Design the front skin of an ice cream vending machine's door. The public touches it, reaches through it and sometimes kicks it.

All positions are from the centre of the face, x to the right, z up, in mm:
- A steel rim, 727 x 1,844 outside with R92 corners, is welded behind its edge.
- A touch screen, 430 x 740, comes through at (0, 370).
- A sliding shutter 168 wide runs behind it, centred at x = -218.5; shut, it covers z = -320 to -93. Its guides hide all beyond 79 from that centre.
- Cups 75 across and 60 high are taken out by hand there, from a floor at z = -293.
- A viewing pane lies behind x = -114 to 265 and z = -675 to -42, its upper left corner cut off from (-114, -160) to (-50, -42) and its lower left one from (-114, -370) to (204, -675). It needs 9 of steel all round for bonding.
- The view should read as an ice cream cone.

Output is 1,200 a year. Press tools are not affordable.

One flat sheet carries all the openings, so their positions come from a single laser cut and no tool is needed. I use 1.5 mm DC01, which welds to the rim and takes powder coating.

The outline equals the rim, 727 x 1,844 mm with R92 corners. The screen's opening is 431 x 741 mm, a gap of 0.5 mm all round.

The hatch is 197 mm high. It is 114 mm wide at the sill, which leaves about 19 mm on each side of the cup, and 152 mm at the top, where the hand goes in. Half of 152 is 76, so the guides at 79 stay out of sight and the shutter overlaps by 8 mm a side. Its corners are R6.

The view is three openings, a scoop and two halves of a cone. The steel left between them draws the picture and stiffens the sheet. The edges of hatch and window are broken by 0.3 mm, because fingers touch them. The program leaves them square, so the drawing must call for the break.

The scoop's corners are rounded to R2 wherever the steel juts into the view. Left sharp, the steel between its lobes would end in three points of 41 to 49 degrees, at about (-5, -296), (78, -265) and (166, -235), and the edge break wouldn't blunt them. The radius shortens these points by 2 to 3 mm, which the picture can spare. The two blunter corners at the scoop's sides get it too.

CAD program (CadQuery, mm):

```python
"""Door face, drawn flat about its centre: Y here is the brief's z, and Z runs to the front.

Hatch and cone are placed from the machine's middle and the floor, the screen from the face's middle and the floor; FACE_X and MID_Z bring them to the face's centre.
"""

import cadquery as cq

WIDTH = 982
HEIGHT = 1940
SKIN = 1.5
FACE_W = 743
FACE_H = 1860
FACE_R = 100
EDGE_W = 8
MID_Z = HEIGHT - FACE_H / 2
FACE_X = (FACE_W - WIDTH) / 2
FACE_SKIN = (FACE_W - 2 * EDGE_W, FACE_H - 2 * EDGE_W, FACE_R - EDGE_W)
SCREEN_W = 430
SCREEN_H = 740
SCREEN_Z = 1380
HATCH_X, HATCH_SILL, HATCH_H, HATCH_TOP_W, HATCH_SILL_W = -338, 716, 197, 152, 114
SCOOP = [(-207, 744), ((-218, 825), (-183, 892)), ((-54, 951), (30, 930)), ((63, 895), (80, 843)), ((129, 803), (46, 775)),
         ((5, 732), (-42, 745)), ((-80, 700), (-125, 714)), ((-186, 673), (-207, 744))]
CONE_LEFT = [(-158, 652), ((-137, 665), (-121, 685)), ((-70, 679), (-32, 714)), ((3, 710), (35, 725)), (-30, 512), (-158, 652)]
CONE_RIGHT = [(61, 742), (100, 738), (102, 361), (-15, 494), (61, 742)]
POINT_R = 2  # where the steel juts into the scoop, as fingers touch it


def rounded(width, height, radius):
    """A plate of the skin's thickness, centred, with round corners."""
    return cq.Workplane("XY").box(width, height, SKIN, centered=(True, True, False)).edges("|Z").fillet(radius)


def curved(run):
    """A plate bounded by lines to points, and by arcs through (via, end)."""
    path = cq.Workplane("XY", origin=(-FACE_X, -MID_Z, 0)).moveTo(*run[0])
    for step in run[1:]:
        path = path.threePointArc(*step) if isinstance(step[0], tuple) else path.lineTo(*step)
    return path.close().extrude(SKIN)


face = rounded(*FACE_SKIN)
face = face.cut(rounded(SCREEN_W + 1, SCREEN_H + 1, 1).translate((0, SCREEN_Z - MID_Z, 0)))
for opening in (SCOOP, CONE_LEFT, CONE_RIGHT):
    face = face.cut(curved(opening))

sill, top = HATCH_SILL_W / 2, HATCH_TOP_W / 2
hatch = (
    cq.Workplane("XY", origin=(HATCH_X - FACE_X, HATCH_SILL - MID_Z, 0))
    .polyline([(-sill, 0), (sill, 0), (top, HATCH_H), (-top, HATCH_H)])
    .close()
    .extrude(SKIN)
    .edges("|Z")
    .fillet(6)
)
face = face.cut(hatch)

upright = face.edges("|Z")
# The scoop's last five arcs end at the steel's points and at the corners of its sides
points = [
    upright.edges(cq.selectors.NearestToPointSelector((x - FACE_X, z - MID_Z, SKIN / 2))).val()
    for _, (x, z) in SCOOP[3:]
]
result = face.newObject(points).fillet(POINT_R)
```
